- Carries a robot's wrist, and turns about its own length. Datum: the wrist's bending axis and the mid-plane.
- Rear: reducer output 569 mm behind, 88 mm across, eight M6 screws from behind on a 62 mm circle, 5 mm pin. It stands 6 mm proud of a fixed case of 134 mm.
- Front: wrist body 90 mm wide, swinging 130 degrees each way; its tail sweeps a radius of 72 mm. A push-in bumper in a 40 mm hole behind it, 50 mm across and 28 high, is its stop and shuts the hole.
- Wrist reducer on one side: seat 57 mm from mid-plane, pilot 64, case 84, eight M4 on 74. Bearing on the other: 78 mm outside, from 50 to 60 mm.
- Motor across the arm, 165 mm behind the axis, 60 mm square and 114 mm long, on an adjustable bracket.
- Four cables need a loose coil 86 mm across behind the motor. They come in by a plastic tube in the rear wall, with a flange 52 mm across and 2 thick.
- A cover with a gasket on each side, ten M4 each. Under them: two M4 for the belt's jack on the reducer's side, one M4 for a cable coupling and one M6 for a cable clip on the other. On top, one M6 for a hose clip. A 5 mm gauge hole for each of the two axes.
- 600 N m bending at the rear, 245 N m twist.
- IP54; 400 a year.

Tube, motor room and fork in one piece keep the wrist's two seats true to each other. That calls for a cored sand casting, in A356 heat-treated to T6.

Strength isn't the limit: 600 N m on the tube's thinnest ring, 116 mm outside and 102 inside at the groove round it, gives about 10 MPa. The coil sets the inside, and a wall of 9 to 10 mm, but for that groove, sets the outside.

The side faces stand 66 mm from the mid-plane, because the 114 mm motor must fit between the covers. The cheeks start 47 mm out, 2 mm clear of the wrist, and the gap reaches 110 mm behind the axis: 72 for its tail, 28 for the bumper and 10 clear.

Reducer and bearing seats are finished in one set-up, so they are in line. The rear wall is 15 mm, threaded for the screws from behind. Its 4 mm recess centres the output and leaves 2 mm to the fixed case.

The part in CadQuery (millimetres):

```python
"""Forearm. x runs forward along it, and y = 0 is the mid-plane. The wrist's bending axis lies along y at x = 795, z = 0."""

import math
import cadquery as cq

FOREARM_L = 795  # to the wrist centre
STOCK = 3  # on the machined faces of castings
PITCH = {4: 0.7, 6: 1}
GAUGE_HOLE = (5, 5)  # each axis has one on either link; a gauge with two pins enters both at the axis's zero
REAM_STOCK, DRILL_POINT = 0.3, 0.3  # on the diameter; its length as a share of the drill

J4_OUT_D, J4_OUT_PCD, J4_OUT_N, J4_OUT_M, J4_DOWEL = 88, 62, 8, 6, 5  # its output is bolted through, from behind
J5_OD, J5_PCD, J5_N, J5_PILOT = 84, 74, 8, 64  # its output looks down, through the pilot
OUT_RECESS = 4
J5_CENTRES = 165

LEAD_CLIP_OUT = 15
ROOT_X, ROOT_WALL = 222, 15
FOREARM_SEAM = (385, 58)  # a groove where the tube meets the motor room: x, radius
SIDE_Y, GAP_Y, GAP_X, FORK_R = 66, 47, 685, 59  # side faces; the gap between the cheeks
# x, half width, half height, fullness
FOREARM_ROWS = [
    (ROOT_X - STOCK, 63, 63, 2), (320, 61, 61, 2), (400, 60, 59, 2.1), (440, 67, 61, 3), (484, 76, 61, 6), (600, 76, 60, 6), (730, 76, FORK_R, 6), (FOREARM_L + FORK_R, 76, FORK_R, 6)]
FOREARM_ROOM_ROWS = [(241, 53, 53, 2), (400, 51, 50, 2.1), (470, 53, 51, 3), (530, 48, 51, 4), (671, 48, 51, 4)]
ROOT_FACE = cq.Plane((ROOT_X, 0, 0), (0, 0, 1), (-1, 0, 0))
ROOT_FLOOR = cq.Plane((ROOT_X + OUT_RECESS, 0, 0), (0, 0, 1), (-1, 0, 0))
ROOT_BORE, CORE_HOLE_D, J4_TUBE_FLANGE = 46, 40, (52, 2)
DRIVE_SIDE = cq.Plane((0, -SIDE_Y, 0), (1, 0, 0), (0, -1, 0))
RING_SIDE = cq.Plane((0, SIDE_Y, 0), (1, 0, 0), (0, 1, 0))
J5_SEAT = cq.Plane((FOREARM_L, -SIDE_Y + 9, 0), (1, 0, 0), (0, -1, 0))
J5_MOTOR_X, J5_FLOOR = FOREARM_L - J5_CENTRES, 5
J5_MOTOR_FACE = cq.Plane((J5_MOTOR_X, -SIDE_Y + J5_FLOOR, 0), (1, 0, 0), (0, -1, 0))
J5_SLOTS = (98, 48)
JACK_X = 548
JACK_SCREWS = [(JACK_X, -12), (JACK_X, 12)]
BEARING, BEARING_SUNK = (60, 78, 10), 6
BEARING_FACE = cq.Plane((FOREARM_L, SIDE_Y, 0), (1, 0, 0), (0, 1, 0))
COVER_X = 540
COVER_SCREWS = [(FOREARM_L + 48, 0), (COVER_X - 48, 0), *((x, side * y) for x, y in ((815, 43.5), (720, 48), (630, 48), (545, 48)) for side in (1, -1))]
HOSE_PAD = (545, 18, 65)
COUPLING_SEAT = (676, 14)
COIL_R = 31
LEAD_CLAMP = (734, COIL_R - LEAD_CLIP_OUT)
CENTRE = [(0, 0)]


def circle(pcd, count):
    """Points on a pitch circle, the first half a step from x."""
    angles = [math.radians(180 / count + 360 * k / count) for k in range(count)]
    return [(pcd / 2 * math.cos(a), pcd / 2 * math.sin(a)) for a in angles]


def corners(w, h):
    return [(i * w / 2, j * h / 2) for i, j in ((1, 1), (-1, 1), (-1, -1), (1, -1))]


def rod(plane, points, d, z0, z1):
    """Cylinders along the normal of a plane, from z0 to z1."""
    return cq.Workplane(plane).workplane(offset=z0).pushPoints(points).circle(d / 2).extrude(z1 - z0)


def tap(plane, points, d, depth):
    """Blind threaded holes, with the drill running on past the thread."""
    pitch = PITCH[d]
    return rod(plane, points, d, -depth, 1).union(rod(plane, points, d - pitch, -depth - 2 * pitch, 0))


def lead_in(plane, d, lead):
    """The chamfer at the mouth of a bore."""
    return cq.Workplane(obj=cq.Solid.makeCone(d / 2 + lead, d / 2, lead, plane.origin, plane.zDir * -1))


def gauge_hole(point, outward):
    """A mastering hole, with the point of its drill."""
    d, depth = GAUGE_HOLE
    drill = d - REAM_STOCK
    start, inward = cq.Vector(*point), cq.Vector(*outward) * -1
    hole = cq.Workplane(obj=cq.Solid.makeCylinder(d / 2, depth, start, inward))
    return hole.union(cq.Workplane(obj=cq.Solid.makeCone(drill / 2, 0, DRILL_POINT * drill, start + inward * depth, inward)))


def lean(point, outward, w, h):
    """Gives draft to a face that stands square to the parting: w wide, and h to each side of the point."""
    back = h * math.tan(math.radians(1.1))
    plane = cq.Plane(point, outward, cq.Vector(*outward).cross(cq.Vector(0, 0, 1)))
    return cq.Workplane(plane).workplane(offset=-w / 2).polyline([(0, 0), (-back, h), (2, h), (2, -h), (-back, -h)]).close().extrude(w)


def section(x, y, z, n, slope):
    """The outline across X at x: y and z are half its width and height. n: 2 an ellipse, 3 full, 6 nearly square. Both halves lean in from the middle by slope, the draft."""
    edges = []
    inset = min(slope * z, 0.6 * y)
    turns = [k * math.pi / 400 for k in range(401)]
    rise = [abs(math.sin(t)) ** (2 / n) if 0 < k < 400 else 0 for k, t in enumerate(turns)]
    for high in (z, -z):
        fine = [cq.Vector(x, (y - inset * r) * math.copysign(abs(math.cos(t)) ** (2 / n), math.cos(t)), high * r) for t, r in zip(turns, rise)]
        run = [0]
        for a, b in zip(fine, fine[1:]):
            run.append(run[-1] + (b - a).Length)
        points, i = [fine[0]], 0
        for k in range(1, 12):
            s = run[-1] * k / 12
            while run[i + 1] <= s:
                i += 1
            points.append(fine[i] + (fine[i + 1] - fine[i]) * ((s - run[i]) / (run[i + 1] - run[i])))
        points.append(fine[-1])
        ways = [cq.Vector(0, -inset, way * high).normalized() * (run[-1] / 12) for way in (1, -1)]
        edges.append(cq.Edge.makeSpline(points, tangents=ways, parameters=list(range(13)), scale=False))
    return cq.Wire.assembleEdges(edges)


def barrel_end(row, depth):
    """Rows that close the far end over depth, as a barrel about y."""
    x, y, z, n = row
    shares = (0.12, 0.2, 0.3, 0.4, 0.5, 0.6, 0.7, 0.8, 0.87, 0.93, 0.97, 0.99, 1)
    return [(x - depth * (1 - math.sqrt(1 - f * f)), y, z * f, n) for f in reversed(shares)]


def even(rows):
    """Rows at even steps, on curves that pass through the given ones and never overshoot them: a loft through uneven sections bulges."""
    steps = [math.hypot(b[0] - a[0], max(abs(b[1] - a[1]), abs(b[2] - a[2]))) for a, b in zip(rows, rows[1:])]
    rates = [[(v - u) / h for u, v in zip(a, b)] for a, b, h in zip(rows, rows[1:], steps)]
    slopes = [rates[0], *([2 * p * q / (p + q) if p * q > 0 else 0 for p, q in zip(a, b)] for a, b in zip(rates, rates[1:])), rates[-1]]
    out, count = [], min(max(round(sum(steps) / 15), 20), 40)
    for i in range(count):
        s, k = i * sum(steps) / (count - 1), 0
        while k < len(steps) - 1 and s > steps[k]:
            s, k = s - steps[k], k + 1
        t, h = s / steps[k], steps[k]
        out.append([(1 + 2 * t) * (1 - t) ** 2 * a + t * (1 - t) ** 2 * h * p + t * t * (3 - 2 * t) * b + t * t * (t - 1) * h * q for a, b, p, q in zip(rows[k], rows[k + 1], slopes[k], slopes[k + 1])])
    return out


def body(rows, draft=1.5):
    """A smooth solid along X through rows (x, y, z, n)."""
    rows = even(rows)
    near = [(rows[max(k - 1, 0)], rows[min(k + 1, len(rows) - 1)]) for k in range(len(rows))]
    steep = [min(math.hypot(1, abs(b[1] - a[1]) / (b[0] - a[0])), 4) for a, b in near]
    wires = [section(*r, math.tan(math.radians(draft)) * s) for r, s in zip(rows, steep)]
    return cq.Workplane(obj=cq.Solid.makeLoft(wires))


def oblong(w, h, r):
    return cq.Sketch().rect(w, h).vertices().fillet(r)


def forearm_outside():
    forearm = body(FOREARM_ROWS[:-1] + barrel_end(FOREARM_ROWS[-1], FORK_R))
    forearm = forearm.intersect(cq.Workplane("XY").box(2000, 2 * (SIDE_Y + STOCK), 200))
    for way in (1, -1):
        gap = (
            cq.Workplane("XY", origin=(GAP_X + 150, 0, 0))
            .placeSketch(oblong(300, 2 * GAP_Y, 4), oblong(304, 2 * GAP_Y + 4, 6).moved(cq.Location(cq.Vector(0, 0, way * 76))))
            .loft()
        )
        forearm = forearm.cut(gap)
    x, y, z = HOSE_PAD
    hose_pad = cq.Solid.makeCone(11 + 12 * math.tan(math.radians(8)), 11, 12, cq.Vector(x, y, z - 12), cq.Vector(0, 0, 1))
    forearm = forearm.union(cq.Workplane(obj=hose_pad))
    x, r = FOREARM_SEAM
    seam = cq.Workplane("XY").polyline([(x, r), (x - 7, r + 6), (x + 7, r + 6)]).close().revolve(360, (0, 0, 0), (1, 0, 0))
    forearm = forearm.cut(seam).cut(lean((ROOT_X - STOCK, 0, 0), (-1, 0, 0), 140, 66))
    for way in (1, -1):
        forearm = forearm.cut(lean((650, way * (SIDE_Y + STOCK), 0), (0, way, 0), 440, 64))
    return forearm


def forearm_inside():
    motor_opening = cq.Workplane(J5_MOTOR_FACE).workplane(offset=35).center(-2, 0).rect(76, 64).extrude(-60).edges("|Y").fillet(6)
    ring_opening = cq.Workplane(RING_SIDE).workplane(offset=25).center(606, 0).rect(118, 70).extrude(-50).edges("|Y").fillet(16)
    return (
        body(FOREARM_ROOM_ROWS)
        .union(rod("YZ", CENTRE, CORE_HOLE_D, ROOT_X - 30, GAP_X + 30))
        .union(motor_opening)
        .union(ring_opening)
        .union(rod(DRIVE_SIDE, [(FOREARM_L, 0)], 58, -SIDE_Y, 25))
        .union(rod(RING_SIDE, [(FOREARM_L, 0)], 66, -SIDE_Y, 25))
        .union(rod("YZ", CENTRE, 30, GAP_X, FOREARM_L))  # the core's bridge across the gap
    )


forearm = forearm_outside().cut(forearm_inside())

# root
flange_d, flange_t = J4_TUBE_FLANGE
forearm = (
    forearm.cut(rod(ROOT_FACE, CENTRE, 132, 0, STOCK + 0.5))
    .cut(rod(ROOT_FACE, CENTRE, J4_OUT_D, -OUT_RECESS, 0))
    .cut(lead_in(ROOT_FACE, J4_OUT_D, 0.5))
    .cut(rod(ROOT_FLOOR, CENTRE, flange_d, -flange_t, 0))
    .cut(rod(ROOT_FLOOR, CENTRE, ROOT_BORE, -flange_t - 14, -flange_t))
    .cut(rod(ROOT_FLOOR, circle(J4_OUT_PCD, J4_OUT_N), J4_OUT_M, -ROOT_WALL - 1, 1))
    .cut(rod(ROOT_FLOOR, [(J4_OUT_PCD / 2, 0)], J4_DOWEL, -ROOT_WALL - 1, 0))
)

# drive side
motor_pocket = cq.Workplane(DRIVE_SIDE).center(J5_MOTOR_X - 2, 0).rect(128, 74).extrude(-J5_FLOOR).edges("|Y").fillet(8)
forearm = (
    forearm.cut(cq.Workplane(DRIVE_SIDE).center(650, 0).rect(430, 124).extrude(STOCK + 0.5))
    .cut(rod(J5_SEAT, CENTRE, J5_OD + 1, 0, 9))
    .cut(rod(J5_SEAT, CENTRE, J5_PILOT, -11, 0))
    .cut(lead_in(J5_SEAT, J5_PILOT, 0.5))
    .cut(rod(J5_SEAT, circle(J5_PCD, J5_N), 4, -11, 1))
    .cut(motor_pocket)
    .cut(tap(J5_MOTOR_FACE, corners(*J5_SLOTS), 4, 9))
    .cut(tap(DRIVE_SIDE, JACK_SCREWS + COVER_SCREWS, 4, 8))
)

# ring side
bearing_d = BEARING[1] - 0.02
forearm = (
    forearm.cut(cq.Workplane(RING_SIDE).center(650, 0).rect(430, 124).extrude(STOCK + 0.5))
    .cut(rod(BEARING_FACE, CENTRE, bearing_d, -BEARING_SUNK - BEARING[2], 0))
    .cut(lead_in(BEARING_FACE, bearing_d, 0.8))
    .cut(rod(BEARING_FACE, CENTRE, 72, -20, -13))
    .cut(tap(RING_SIDE, [*COVER_SCREWS, COUPLING_SEAT], 4, 8))
    .cut(tap(RING_SIDE, [LEAD_CLAMP], 6, 12))
)

# hose pad and mastering holes
result = (
    forearm.cut(rod("XY", [HOSE_PAD[:2]], 6, HOSE_PAD[2] - 16, HOSE_PAD[2] + 1))
    .cut(gauge_hole((ROOT_X + 10, -63, 0), (0, -1, 0)))
    .cut(gauge_hole((FOREARM_L, -SIDE_Y + 10, FORK_R - 1), (0, 0, 1)))
)
```
